Design the rear half of a toy robot's right shoulder housing, which turns in the body and carries an arm that lifts sideways through 110° from hanging. From the lift pivot, with x outwards along the turning axis and y forwards, the body's wall lies at x −13.8 to −15.6 with an 11.3 mm hole, and a click wheel with a 5.92 mm square bore sits at x −21.5 to −18.5; the arm has a 23.4 mm disc, 9.2 mm thick with a 7 mm bore, a 9 mm neck, and an upper end that passes 17.7 mm from the pivot. The disc's rear face holds a 10 × 1.5 mm O-ring on a floor at y −3.5, to be squeezed to 1.25 mm; the front half has a threaded post on the pivot for a 2 × 6 mm screw, with a 3.75 mm spigot that reaches y −0.8, the joints must survive 0.45 N·m in lift and 1 N·m in turning, and 100,000 are needed a year.

The housing splits on the plane of the turning axis, so this half can be laid over the disc and moulded in red ABS with a straight pull. Its walls are about 1.7 mm, except at the round cap on its back. There the hollow ends at y −11.8 and the rim stands at y −14.9, which leaves 1.6 to 1.8 mm under the cap's groove and 3.1 mm under its rim. With the rim at y −16 the ABS would be up to 4.2 mm thick, and would sink and cool slowly. Cooling time goes with the square of the thickness, so the lower rim needs little more than half as long, though a slight sink may still show there. The front half shares `SHOULDER_TOP`, so the two caps match.

A ring-shaped face at y −4.75 presses the O-ring to 1.25 mm and leaves 0.15 mm beside the disc, so rubber rather than plastic gives the friction. The 6.8 mm journal in the middle bears the disc. The screw runs down inside it and seats 2.2 mm behind the split, which keeps the clamping force out of the brake.

A slot 5 mm deep from the split lets the neck swing, and its ends stop the arm.

Towards the body there is half of an 11 mm root, then a 15 mm flange that can't pull out through the hole, then half of a 6 mm square. The click wheel is a press fit on that square and clamps the two halves together there.

The part in CadQuery (millimetres):

```python
"""Right shoulder back."""

import math

import cadquery as cq

SPREAD = 110
DRAFT = 1
CORE_DRAFT = 0.7
DEEP = 36                                     # past every wall: bosses and ribs end where they meet it
PILOT, CLEAR, WELL = 1.55, 2.3, 4.3           # the screw's bores
SPIGOT, SEAT = 0.8, 2.2                       # a post's spigot past the seam; a screw head above the seam
JOURNAL = 6.8                                 # pivots round a screw
SHOULDER_RING = 10
RING_GAP = 0.15


def tan(degrees):
    return math.tan(math.radians(degrees))


def turned(points, degrees):
    """Points (a, b) turned about the origin."""
    c, s = math.cos(math.radians(degrees)), math.sin(math.radians(degrees))
    return [(a * c - b * s, a * s + b * c) for a, b in points]


def rect(a0, a1, b0, b1):
    return [(a0, b0), (a1, b0), (a1, b1), (a0, b1)]


def lathe_plane(a=0, b=0):
    """A workplane for profiles (radius, h) about the pull axis through (a, b)."""
    return cq.Workplane(cq.Plane(origin=(a, 0, b), xDir=(1, 0, 0), normal=(0, 0, -1)))


def lathe(profile):
    """A body of revolution from its profile, (radius, h)."""
    return lathe_plane().polyline(profile).close().revolve(360, (0, 0, 0), (0, 1, 0))


def contour(corners, h, inset=0):
    """A closed outline of counterclockwise corners (a, b, radius), set in by inset."""
    points = [cq.Vector(*c[:2]) for c in corners]
    outline = cq.Workplane("XZ", origin=(0, -h, 0))
    for k, corner in enumerate(corners):
        u = (points[k] - points[k - 1]).normalized()
        v = (points[(k + 1) % len(points)] - points[k]).normalized()
        tip = points[k] + cq.Vector(0, 0, 1).cross(u + v) * (inset / (1 + u.dot(v)))
        radius = corner[2] - inset if len(corner) > 2 else 0
        half = math.acos(u.dot(v)) / 2
        leg = radius * math.tan(half)
        start, end = tip - u * leg, tip + v * leg
        outline = outline.lineTo(start.x, start.y) if k else outline.moveTo(start.x, start.y)
        if radius:
            middle = tip + (v - u).normalized() * (radius * (1 / math.cos(half) - 1))
            outline = outline.threePointArc(middle, end)
    return outline.close().val()


def pillow(corners, levels, ruled=False):
    """An outline lofted through levels (h, inset)."""
    return cq.Workplane(obj=cq.Solid.makeLoft([contour(corners, h, inset) for h, inset in levels], ruled))


def prism(corners, h0, h1, draft=DRAFT):
    """A rib, pad or window with that outline at h0, narrowing toward h1 by its draft."""
    return pillow(corners, [(h0, 0), (h1, (h1 - h0) * tan(draft))], ruled=True)


def rib(corners, h0=0):
    """A rib from the wall, with that outline at its free edge."""
    return prism(corners, h0, DEEP, -CORE_DRAFT)


def half_round(profile):
    """This half's share of a body of revolution (radius, station) whose axis lies in the seam."""
    return cq.Workplane("XZ").polyline([(s, r) for r, s in profile]).close().revolve(180, (0, 0, 0), (1, 0, 0))


SHOULDER_SHELL = [(-21, 14.5, 5), (-21, -15.8, 5), (-8, -16.2, 5), (13.3, -7.3, 11), (14.8, 13.5, 12), (-3, 18.6, 14)]
SHOULDER_HALF, SHOULDER_FACE, SHOULDER_BOSS, SHOULDER_TOP = 13.5, -13.5, (1.8, 1), 14.9  # a higher cap would be thick enough to sink
SHOULDER_LEVELS = [(0, 0), (11.7, 1.3), (SHOULDER_HALF, 2.9)]  # a band, and a chamfer to its flat face
SHOULDER_CREST = [(-10, 0), (-2, 11.3), (5, 0), (-2, -11.3)]  # in plan
ROOT_D, ROOT_FLANGE, ROOT_SQUARE = 11, (15, -15.9, -17.9), 6  # the root in the torso's seam; its flange: diameter, from, to
DETENT_X = (-21.6, -18.1)
DISC_HALF = 4.6
ARM_NECK = 9

flange_r, flange_from, flange_to = ROOT_FLANGE[0] / 2, *ROOT_FLANGE[1:]
reach, slot, half = ARM_NECK / 2 + 0.08, DISC_HALF + 0.4, ROOT_SQUARE / 2
top = SHOULDER_TOP

# the hollow, less the walls, ring seat and journal that stand in it
ring_h, ring_bore = DISC_HALF + RING_GAP, (SHOULDER_RING - 0.6) / 2
grow = (DEEP - ring_h) * tan(CORE_DRAFT)
ring_seat = lathe([  # bears on the O-ring in the arm's disc
    (ring_bore, ring_h + 0.3),
    (ring_bore + 0.3, ring_h),
    (ring_bore + 1.9, ring_h),
    (ring_bore + 1.9 + grow, DEEP),
    (ring_bore - grow, DEEP),
])
journal = lathe([(0, 0), (JOURNAL / 2, 0), (JOURNAL / 2 + DEEP * tan(CORE_DRAFT), DEEP), (0, DEEP)])
hollow = (
    pillow(SHOULDER_SHELL, [(0, 1.7), (10.9, 2.9), (SHOULDER_HALF - 1.7, 3.7)], ruled=True)
    .union(cq.Workplane("XZ").workplane(offset=6).circle(11.6 / 2).extrude(top - 2.9 - 6))
    .cut(rib(rect(-30, SHOULDER_FACE + 1.6, -25, 25), -1))
    .cut(ring_seat)
    .cut(journal)
)

# the shell with its crest and domed cap
crest = pillow(SHOULDER_SHELL, [(0, -0.7), (11.5, 1.15)]).intersect(
    cq.Workplane("XY").workplane(offset=12).polyline(SHOULDER_CREST).close().extrude(10)
)
dome_r, dome_h = 6.2, 1.3
dome_radius = (dome_r**2 + dome_h**2) / (2 * dome_h)
dome_angle = math.atan2(dome_h, dome_r)  # halfway from the pole to the rim
cap = (
    lathe_plane(*SHOULDER_BOSS)
    .moveTo(0, 11)
    .lineTo(10.8, 11)
    .lineTo(10.7, top - 3.2)
    .threePointArc((9.7, top - 1.3), (8, top))
    .lineTo(7, top)
    .lineTo(dome_r, top - dome_h)
    .threePointArc(
        (dome_radius * math.sin(dome_angle), top - dome_radius * (1 - math.cos(dome_angle))),
        (0, top),
    )
    .close()
    .revolve(360, (0, 0, 0), (0, 1, 0))
)
housing = (
    pillow(SHOULDER_SHELL, SHOULDER_LEVELS, ruled=True)
    .union(crest)
    .union(cap)
    .cut(rib(rect(-30, SHOULDER_FACE, -25, 25), -1))
    .cut(hollow)
)

# the root, its flange and its square
root = half_round([
    (0, SHOULDER_FACE + 0.8),
    (ROOT_D / 2, SHOULDER_FACE + 0.8),
    (ROOT_D / 2, flange_from + 0.05),
    (flange_r, flange_from),
    (flange_r, flange_to + 0.2),
    (2.5, flange_to - 0.05),
    (0, flange_to - 0.05),
])
root_core = half_round([
    (0, SHOULDER_FACE + 2.5),
    (3.2, SHOULDER_FACE + 2.5),
    (3.2, flange_from + 0.2),
    (1, flange_from),
    (0, flange_from),
])
housing = (
    housing.union(root)
    .cut(root_core)
    .union(prism(rect(DETENT_X[0], flange_to + 0.3, -half, half), 0, half))
)

# the screw's well and clearance hole
socket = PILOT / 2 + 1.2
well = lathe([
    (0, -1),
    (socket + 0.05, -1),
    (socket - 0.05, SPIGOT + 0.05),
    (CLEAR / 2, SPIGOT + 0.05),
    (CLEAR / 2, SEAT),
    (WELL / 2, SEAT),
    (WELL / 2 + (DEEP - SEAT) * tan(CORE_DRAFT), DEEP),
    (0, DEEP),
])
housing = housing.cut(well)

# the slot that the arm spreads in
top_edge = turned([(reach - slot, -8), (reach - slot, -28)], SPREAD)
arm_slot = prism([(-reach, -8), (-reach, -28), (28, -28), *top_edge[::-1], (8, -3), (5, -6.5)], 0, slot, 3)
arm_seat = (
    cq.Workplane("XY", origin=(reach - slot + 0.02, 0, -28))
    .circle(slot - 0.02)
    .extrude(20)
    .rotate((0, 0, 0), (0, 1, 0), -SPREAD)
)

result = housing.cut(arm_slot).cut(arm_seat)
```
